Design the left arm and hand of a small toy robot, posed by a child and held by friction. It hangs on a 1.5 mm pin in a fork 3.8 mm wide, together with a rubber ring, 1.5 mm inside and 1 mm thick, that must be squeezed by 0.2 mm. The fork's prongs reach up to 4.7 mm from the pin on the side where the arm sweeps. The fork's slot has a floor 2.6 mm from the pin's axis; its end walls, tangent to that radius, run 57 degrees below and 8 degrees above the outward horizontal, and should stop the arm hanging and spread by 80 degrees. The whole joint also turns about the shoulder axis, where its end play lets it tip by 2 degrees, so the arm must pass the trunk's wheel arch, which is level with the pin 14.5 mm below it and 1.7 mm further outboard at 28 mm. The fingertips, about 26 mm from the pin, take a 5 N push. Yearly need: 200,000.

The fork sets the top of the arm. A tongue 3.6 mm thick with a 0.6 mm pocket leaves room for the 1 mm ring: 3.6 - 0.6 + 1.0 = 4.0, squeezed to 3.8. The pocket, 3.9 mm across, also keeps the ring in place while the arm goes in. The bore is 1.7 mm, free on the pin, and the tongue's tangent edges meet the slot's walls at both stops.

Below it, a 4.5 mm deep upper arm leads to an elbow fixed at 45 degrees, so the hand points forward without another joint. The forearm keeps at least 3.7 mm outboard of the pin, and it and the fingertips clear the arch at their height by 2.2 mm. The joints take up most of that: 0.1 mm at the stop and 0.1 mm on the pin, over 3.9 mm of slot wall, let the fingertips, 22 mm down, be pressed in by 1.1 mm, and the shoulder's 2 degrees, over 26 mm, add up to 0.9 mm. That makes 2.0 mm, so the arm still passes the arch, with 0.2 mm left. A forearm 1.7 mm outboard would clear the arch by only 0.2 mm and rub on it as the arm turns; 1 mm more would make up for the hinge, but not for the shoulder as well. The elbow is 8 mm long to reach so far out, and the price is 2 mm more width on each side of the robot.

Moulded ABS suits a thin shape with three fingers. The forearm is a 1.1 mm shell, open on the palm side, and the elbow is cored, which avoids thick lumps there. The upper arm and tongue stay solid, up to 3.8 x 4.5 mm, and can still show sink marks; the gate belongs on the upper arm's inner face, so that they are packed longest. The fingers, solid and up to 3 mm thick, fill through the thin shell, which freezes before them, so they can sink too. At the tongue's root, 5 N x 22.7 mm / 8.1 mm³ gives 14 MPa, about a third of the yield strength of ABS.

The model, in FreeCAD:

```python
"""Left arm."""

import math
import FreeCAD as App
import Part
from FreeCAD import Vector

DRAFT = 0.7
RUN = 0.2  # on the diameter of a bearing
LEAD = 0.3  # chamfers that lead a shaft or a peg in
CORD = 1
SQUEEZE = 0.2
PIN_D = 1.5
TONGUE_R, TONGUE_T, RING_POCKET_D, RING_POCKET_H = 2.5, 3.6, 3.9, 0.6
FORK_W = TONGUE_T - RING_POCKET_H + CORD - SQUEEZE  # the tongue lies on the front prong, the O-ring in its pocket on the rear one
UPPER_ARM = [(0.3, -5), (4, -4.3), (5.2, -9), (1.4, -9)]  # x, z
UPPER_ARM_T = 4.5
ELBOW_Z, ELBOW_D, ELBOW_X0, ELBOW_X1, ELBOW_BEND = -9, 4.8, 0.2, 8.2, 45
PALM_X, ARM_PARTING, ARM_WALL = 3.7, 5.5, 1.1  # so far out, the hand clears the wheel arch even when hinge and shoulder lean in
FOREARM = [(1, 1.9, 1.5), (2, 2.8, 2.3), (3.2, 3.4, 2.9), (5.5, 4.1, 3.6), (9, 4.4, 4.1), (12, 4.2, 3.9), (14, 3.7, 3.1), (15.2, 2.9, 1.9)]
FOREARM_FULL = 2.4
WRIST_PAD_AT, WRIST_PAD_X, WRIST_PAD_L, WRIST_PAD_W = 9.2, 10.3, 4.4, 3.4
FINGERS = [(2.3, 3, 17.4), (0, 0, 19.4), (-2.3, -3, 17.8)]  # across at the root, across at the tip, reach
FINGER_ROOT, FINGER_ROOT_R, FINGER_TIP_R, FINGER_CURL = 14, 1.5, 1.2, 0.5


def polar(centre, reach, angle):
    return centre[0] + reach * math.cos(math.radians(angle)), centre[1] + reach * math.sin(math.radians(angle))


def bearing(a, b):
    return math.degrees(math.atan2(b[1] - a[1], b[0] - a[0]))


BEND_SIN, BEND_COS = math.sin(math.radians(ELBOW_BEND)), math.cos(math.radians(ELBOW_BEND))
FOREARM_PLANE = App.Placement(
    Vector(ARM_PARTING, 0, ELBOW_Z),
    App.Rotation(Vector(0, -BEND_SIN, -BEND_COS), Vector(0, BEND_COS, -BEND_SIN), Vector(1, 0, 0), "ZXY"))


def placed(shape, placement):
    return shape.transformed(placement.toMatrix())


def turned(profile):
    """A solid of revolution about z from (r, z) corners."""
    corners = [Vector(r, 0, z) for r, z in profile]
    return Part.Face(Part.makePolygon(corners + corners[:1])).revolve(Vector(0, 0, 0), Vector(0, 0, 1), 360)


def bore(d, length, lead=LEAD):
    """A hole with a lead-in at its lower end."""
    return turned([(0, 0), (d / 2 + lead, 0), (d / 2, lead), (d / 2, length), (0, length)])


def eased(rows, at):
    """The row at a place between the given rows, on curves that never overshoot them."""
    steps = [b[0] - a[0] for a, b in zip(rows, rows[1:])]
    rates = [[(v - u) / h for u, v in zip(a, b)] for a, b, h in zip(rows, rows[1:], steps)]
    slopes = [rates[0], *([2 * p * q / (p + q) if p * q > 0 else 0 for p, q in zip(a, b)] for a, b in zip(rates, rates[1:])), rates[-1]]
    k = min(max(sum(r[0] <= at for r in rows) - 1, 0), len(steps) - 1)
    t, h = (at - rows[k][0]) / steps[k], steps[k]
    return [(1 + 2 * t) * (1 - t) ** 2 * a + t * (1 - t) ** 2 * h * p + t * t * (3 - 2 * t) * b + t * t * (t - 1) * h * q
            for a, b, p, q in zip(rows[k], rows[k + 1], slopes[k], slopes[k + 1])]


def bow(low, high, depth, full, start, lean, spans):
    """Evenly spaced (across, depth) points on half a rounded outline that stands on depth = start. Fullness 2 is an ellipse."""
    middle, half, rise = (low + high) / 2, (high - low) / 2, depth - start
    turns = [k * math.pi / 400 for k in range(401)]
    heights = [math.sin(t) ** (2 / full) if 0 < k < 400 else 0 for k, t in enumerate(turns)]
    fine = [(middle + (half - lean * (start + rise * h)) * math.copysign(abs(math.cos(t)) ** (2 / full), math.cos(t)), start + rise * h) for t, h in zip(turns, heights)]
    run = [0]
    for a, b in zip(fine, fine[1:]):
        run.append(run[-1] + math.dist(a, b))
    between = []
    for k in range(1, spans):
        s = run[-1] * k / spans
        i = sum(u <= s for u in run) - 1
        between.append(tuple(u + (v - u) * (s - run[i]) / (run[i + 1] - run[i]) for u, v in zip(fine[i], fine[i + 1])))
    return [fine[0], *between, fine[-1]], run[-1] / spans


def spline(points, first, last):
    """A smooth cubic curve through points at parameters 0, 1, 2..., with the given derivatives at its ends."""
    n = len(points) - 1
    factors, rests = [0], [first]
    for k in range(1, n):
        factor = 1 / (4 - factors[-1])
        rests.append(((points[k + 1] - points[k - 1]) * 3 - rests[-1]) * factor)
        factors.append(factor)
    slopes = [last]
    for factor, rest in zip(factors[::-1], rests[::-1]):
        slopes.append(rest - slopes[-1] * factor)
    slopes = slopes[::-1]
    inner_poles = [(points[k] + slopes[k] * (1 / 3)) * 2 - (points[k + 1] - slopes[k + 1] * (1 / 3)) for k in range(1, n)]
    poles = [points[0], points[0] + first * (1 / 3), *inner_poles, points[n] - last * (1 / 3), points[n]]
    curve = Part.BSplineCurve()
    curve.buildFromPolesMultsKnots(poles, [4] + [1] * (n - 1) + [4], [float(k) for k in range(n + 1)], False, 3)
    return curve.toShape()


def lofted(rows, place, inset=0, trim=(0, 0), count=14, spans=16, start=0, lean=0.02, skirt=0):
    """Half a sculpted body through rows (along, low, high, depth, fullness), lying inset under its skin.
    place turns (along, across, depth) into a point; trim shortens the two ends; a skirt carries the sides on below start."""
    first, last, wires = rows[0][0] + trim[0], rows[-1][0] - trim[1], []
    for k in range(count):
        at = first + (last - first) * k / (count - 1)
        _, low, high, depth, full = eased(rows, at)
        behind, ahead = eased(rows, max(at - 1, rows[0][0])), eased(rows, min(at + 1, rows[-1][0]))
        sunk = [inset * min(math.hypot(1, (ahead[i] - behind[i]) / (ahead[0] - behind[0])), 1.5) for i in (1, 2, 3)]
        outline, span = bow(low + sunk[0], high - sunk[1], depth - sunk[2], full, start, lean, spans)
        ways = [(place(at, -lean, way) - place(at, 0, 0)) * span for way in (1, -1)]
        points = [place(at, *p) for p in outline]
        curve = spline(points, *ways)
        tuck = 0 if inset else skirt / 12
        below = [place(at, outline[-1][0] + tuck, start - skirt), place(at, outline[0][0] - tuck, start - skirt)] if skirt else []
        corners = [points[-1], *below, points[0]]
        wires.append(Part.Wire([curve] + Part.makePolygon(corners).Edges))
    return Part.makeLoft(wires, True, False, False, 8)


def tongue_edges(r):
    """Where the tongue's inner and outer edges leave a circle round the pin, on their way to the upper arm."""
    return [polar((0, 0), r, bearing((0, 0), corner) + way * math.degrees(math.acos(TONGUE_R / math.hypot(*corner)))) for corner, way in zip(UPPER_ARM, (-1, 1))]


def forearm(inset=0, through=0):
    """A half egg on a flat, open palm side."""
    outside = [(at, -half, half, high, FOREARM_FULL) for at, half, high in FOREARM]
    place = lambda at, across, high: FOREARM_PLANE.multVec(Vector(at, across, high))
    return lofted(outside, place, inset, trim=(inset * 1.5, inset), skirt=ARM_PARTING - PALM_X + through)


def finger(root_across, tip_across, reach):
    root, tip = Vector(FINGER_ROOT, root_across, FINGER_CURL), Vector(reach - FINGER_TIP_R, tip_across, -FINGER_CURL)
    length = (tip - root).Length
    slope = math.degrees(math.asin((FINGER_ROOT_R - FINGER_TIP_R) / length))

    def on_arc(z, r, angle):
        x, y = polar((0, z), r, angle)
        return Vector(x, 0, y)

    heel = [on_arc(0, FINGER_ROOT_R, angle) for angle in (-90, (slope - 90) / 2, slope)]
    nail = [on_arc(length, FINGER_TIP_R, angle) for angle in (slope, (slope + 90) / 2, 90)]
    heel[0].x = nail[2].x = 0
    profile = Part.Wire([
        Part.Arc(*heel).toShape(),
        Part.makeLine(heel[2], nail[0]),
        Part.Arc(*nail).toShape(),
        Part.makeLine(nail[2], heel[0]),
    ])
    digit = Part.Face(profile).revolve(Vector(0, 0, 0), Vector(0, 0, 1), 360)
    return placed(digit, FOREARM_PLANE * App.Placement(root, App.Rotation(Vector(0, 0, 1), tip - root)))


inner, outer = tongue_edges(TONGUE_R)

corners = [Vector(x, -UPPER_ARM_T / 2, z) for x, z in UPPER_ARM]
arm = Part.Face(Part.makePolygon(corners + corners[:1])).extrude(Vector(0, UPPER_ARM_T, 0))
arm = arm.makeFillet(0.5, [e for e in arm.Edges if abs(e.tangentAt(e.FirstParameter).z) > 0.9])

corners = [Vector(x, -FORK_W / 2, z) for x, z in (inner, UPPER_ARM[0], UPPER_ARM[1], outer)]
tip_arc = Part.Arc(corners[-1], Vector(0, -FORK_W / 2, TONGUE_R), corners[0]).toShape()
tongue = Part.Face(Part.Wire([tip_arc] + Part.makePolygon(corners).Edges)).extrude(Vector(0, TONGUE_T, 0))

r = ELBOW_D / 2
elbow = placed(
    turned([(0, ELBOW_X0), (r - 0.4, ELBOW_X0), (r, ELBOW_X0 + 0.4), (r + 0.05, ARM_PARTING), (r, ELBOW_X1 - 0.9), (r - 0.4, ELBOW_X1 - 0.3), (r - 1, ELBOW_X1), (0, ELBOW_X1)]),
    App.Placement(Vector(0, 0, ELBOW_Z), App.Rotation(Vector(0, 1, 0), Vector(0, 0, 1), Vector(1, 0, 0), "ZXY")))

ovals = []
for high, grow in ((2.2, 1.1), (WRIST_PAD_X - ARM_PARTING, 0)):
    oval = Part.Ellipse(Vector(0, 0, 0), WRIST_PAD_L / 2 + 2 * grow, WRIST_PAD_W / 2 + 0.8 * grow).toShape()
    ovals.append(Part.Wire([placed(oval, FOREARM_PLANE * App.Placement(Vector(WRIST_PAD_AT, 0, high), App.Rotation()))]))
wrist_pad = Part.makeLoft(ovals, True)

for piece in (tongue, elbow, forearm(), wrist_pad, [finger(*sizes) for sizes in FINGERS]):
    arm = arm.fuse(piece).removeSplitter()

arm = arm.cut(forearm(ARM_WALL, 0.5))
core_l = ELBOW_X1 - 1.8 - (ELBOW_X0 - 1)
arm = arm.cut(Part.makeCone(1, 1 - core_l * math.tan(math.radians(DRAFT)), core_l, Vector(ELBOW_X0 - 1, 0, ELBOW_Z), Vector(1, 0, 0)))  # cored
arm = arm.cut(placed(bore(PIN_D + RUN, TONGUE_T), App.Placement(Vector(0, -FORK_W / 2, 0), App.Rotation(Vector(1, 0, 0), -90))))
pocket_y = TONGUE_T - FORK_W / 2 - RING_POCKET_H
arm = arm.cut(Part.makeCylinder(RING_POCKET_D / 2, FORK_W - pocket_y, Vector(0, pocket_y, 0), Vector(0, 1, 0)))  # holds the O-ring on its way into the fork

result = arm.removeSplitter()
Part.show(result)
```
